Inside a hollow column, cables and an air hose hang from a pair of plastic jaws. The jaws need a support across the column.

- The column's inner walls are 284 apart.
- Datum: the plane on which the jaws lie, and the column's middle. The jaws are 182 wide, 20 high and 40 deep together. Three M5 × 50 screws with 1 mm washers pass through them at 0 and ±82.
- The jaws are put in and screwed from a hatch, 220 wide, that faces them.
- Other lines pass 20 behind the plane.
- Load: the lines' weight and twist; allow 100 N.
- Once in, it stays for the machine's life. 240 a year.

The support must meet two walls that nobody can reach from behind, so it ends in feet that lie flat on them and can be welded from the hatch side. It is one strip of S235, 8 × 30 mm, laser-cut and bent to a U.

Over its feet it is bent to measure, to be slid down the tube: the tubes' inside is measured first, and the bar made 1 mm less than the narrowest place. For the nominal inside that is 283 mm, as the program draws it. A fixed 283 mm could jam: a 300 mm tube may be 1.8 mm under size and each wall 0.5 mm over, which leaves 281.2 mm, 1.8 mm too little. For such a tube the bar is bent to 280.2 mm. The feet reach 60 mm toward the hatch from the jaws' plane and give a long weld. The jaws fit between them.

Three M5 threads go through the 8 mm. A 50 mm screw has 9 mm left after jaws and washer, enough to fill the thread. At 100 N in the middle the bar bends with 6.9 N m, or 6 MPa across its 30 mm height. Thread and weld set the thickness, not strength.

The part in build123d (millimetres):

```python
"""Clamp bar. The jaws lie on z = 0, between two feet that are welded flat on the column's walls."""

from build123d import *

INSIDE = 284  # between the column's walls, nominal; for bending, put in the narrowest place measured in the tubes
SPAN = (-INSIDE / 2, INSIDE / 2 - 1)  # the bar's ends, from the column's middle: one on the wall, the other 1 short of it
CLAMP_SCREWS = (-82, 0, 82)
CLAMP_BAR = (8, 30, 60)
UP = (Align.CENTER, Align.CENTER, Align.MIN)


def rods(z0, z1, points, d, mode=Mode.ADD):
    """Upright cylinders between two heights."""
    with Locations(*[(x, y, min(z0, z1)) for x, y in points]):
        Cylinder(d / 2, abs(z1 - z0), align=UP, mode=mode)


def bores(z0, z1, points, d):
    rods(z0, z1, points, d, Mode.SUBTRACT)


def bent_strip(path, t, plane):
    """The section of a sheet bent at right angles to an inside radius of 1.5 t; path is its middle."""
    with BuildSketch(plane) as section:
        with BuildLine() as middle:
            FilletPolyline(*path, radius=2 * t)
            offset(middle.line, t / 2, side=Side.BOTH, kind=Kind.ARC)
        make_face()
        for end, before in ((path[0], path[1]), (path[-1], path[-2])):
            way = (Vector(end) - Vector(before)).normalized()
            with Locations(Vector(end) + way * t):
                Rectangle(2 * t, 2 * t, mode=Mode.SUBTRACT)
    return section.sketch


CLAMP_BOLTS = [(x, 0) for x in CLAMP_SCREWS]
CLAMP_ENDS = SPAN[0] + CLAMP_BAR[0] / 2, SPAN[1] - CLAMP_BAR[0] / 2
CLAMP_PATH = [(CLAMP_ENDS[0], CLAMP_BAR[2]), *[(x, -CLAMP_BAR[0] / 2) for x in CLAMP_ENDS], (CLAMP_ENDS[1], CLAMP_BAR[2])]

t, high, _ = CLAMP_BAR
with BuildPart() as piece:
    extrude(bent_strip(CLAMP_PATH, t, Plane.XZ.offset(high / 2)), high, (0, 1, 0))
    bores(-t, 0, CLAMP_BOLTS, 5)

result = piece.part
```
